Each front corner of our drinks trolley needs an upright that also carries a door. Heights below are from the upright's middle.

Top and bottom it meets corner connectors: 30 mm square shoulders 675.8 mm apart, with 27 mm square spigots reaching 38 mm in from each. Two hinges lie flat on its front face, centred 270 mm above and below the middle. Each has two M5 screws, 25 mm apart vertically, 12.5 mm from the face beside the door opening. They enter up to 15 mm. The inside of the upright can't be reached once the frame stands.

A side panel's flange lies on the rear face, with 4 mm blind rivets on the centre line at 0 and ±280 mm.

The heavier door weighs 4 kg and is 506 mm wide. Yearly need: 200, half of them left-hand and half right-hand.

A 30 x 30 x 1.5 mm tube of 6063-T6 fits the connectors. It is sawn to 675.8 mm, drilled in a jig and anodised.

The door pulls at its top hinge with 40 N x 253 / 540 = 19 N. That is small, but a 1.5 mm wall holds barely two turns of M5 thread, and nobody can reach behind it. The front wall therefore has 7 mm holes for rivet nuts, with a shallow 7.9 mm countersink that keeps their heads flush under the hinge.

These holes stand at ±257.5 and ±282.5 mm, 2.5 mm off the centre line towards the opening. The highest ends 14 mm short of the connector's spigot, so the nuts have free room inside.

Three 4.1 mm holes in the rear wall take the panel's rivets. The whole pattern is symmetrical about mid-height, so the same post turned end for end fits the other side.

The part in FreeCAD (millimetres):

```python
"""Front post. It lies on its side: heights from its middle run along x, its front faces -y, and the door opening is toward -z."""

import FreeCAD as App
import Part
from FreeCAD import Vector

BACK, FRONT = Vector(0, 1, 0), Vector(0, -1, 0)
SIDES = (-1, 1)
RIVET_D = 4
RIVET_PLAY = 0.1
RIVET_HOLE = RIVET_D + RIVET_PLAY
RIVET_NUTS = {5: (7, 7.9, 12.5, 5.5), 6: (9, 9.9, 14.5, 6.5), 8: (11, 12, 17, 8)}  # hole, countersunk head, length, threaded length
TOP = 930
TOP_T = 1.2
TUBE, TUBE_R = 30, 1
TUBE_WALL = 1.5
FRAME_BOTTOM, FRAME_TOP = 155, TOP - TOP_T
LOW_Z, HIGH_Z = FRAME_BOTTOM + TUBE / 2, FRAME_TOP - TUBE / 2
NODE = 34  # from a corner connector's middle to the tube's end
POST_L = HIGH_Z - LOW_Z - 2 * NODE
PANEL_RIVETS = (-280, 0, 280)  # along posts, from their middles
HINGE_HOLES = 25
HINGE_PITCH = 540
HINGE_HOLES_Z = [a * HINGE_PITCH / 2 + b * HINGE_HOLES / 2 for a in SIDES for b in SIDES]


def row(places, wall, d, aside=0, sink=0):
    return [(x, wall, d, aside, sink) for x in places]


def nut_seats(places, wall, d, aside=0):
    hole, head = RIVET_NUTS[d][:2]
    return row(places, wall, hole, aside, head)


FRONT_POST = (POST_L, row(PANEL_RIVETS, BACK, RIVET_HOLE) + nut_seats(HINGE_HOLES_Z, FRONT, 5, (HINGE_HOLES - TUBE) / 2))  # length and holes


def hole_mouth(x, wall, aside):
    return Vector(x, 0, aside) + wall * (TUBE / 2)


def frame_tube(length, drilled):
    tube = Part.makeBox(length, TUBE, TUBE, Vector(-length / 2, -TUBE / 2, -TUBE / 2))
    tube = tube.makeFillet(TUBE_R, [e for e in tube.Edges if e.BoundBox.XLength > length / 2])
    bore = TUBE - 2 * TUBE_WALL
    tube = tube.cut(Part.makeBox(length, bore, bore, Vector(-length / 2, -bore / 2, -bore / 2)))
    for x, wall, d, aside, sink in drilled:
        mouth = hole_mouth(x, wall, aside)
        depth = 2 * TUBE_WALL
        tube = tube.cut(Part.makeCylinder(d / 2, 2 * depth, mouth - wall * depth, wall))
        if sink:
            # 90 degree countersink
            tube = tube.cut(Part.makeCone(sink / 2, 0, sink / 2, mouth, wall * -1))
    return tube


result = frame_tube(*FRONT_POST)
Part.show(result)
```
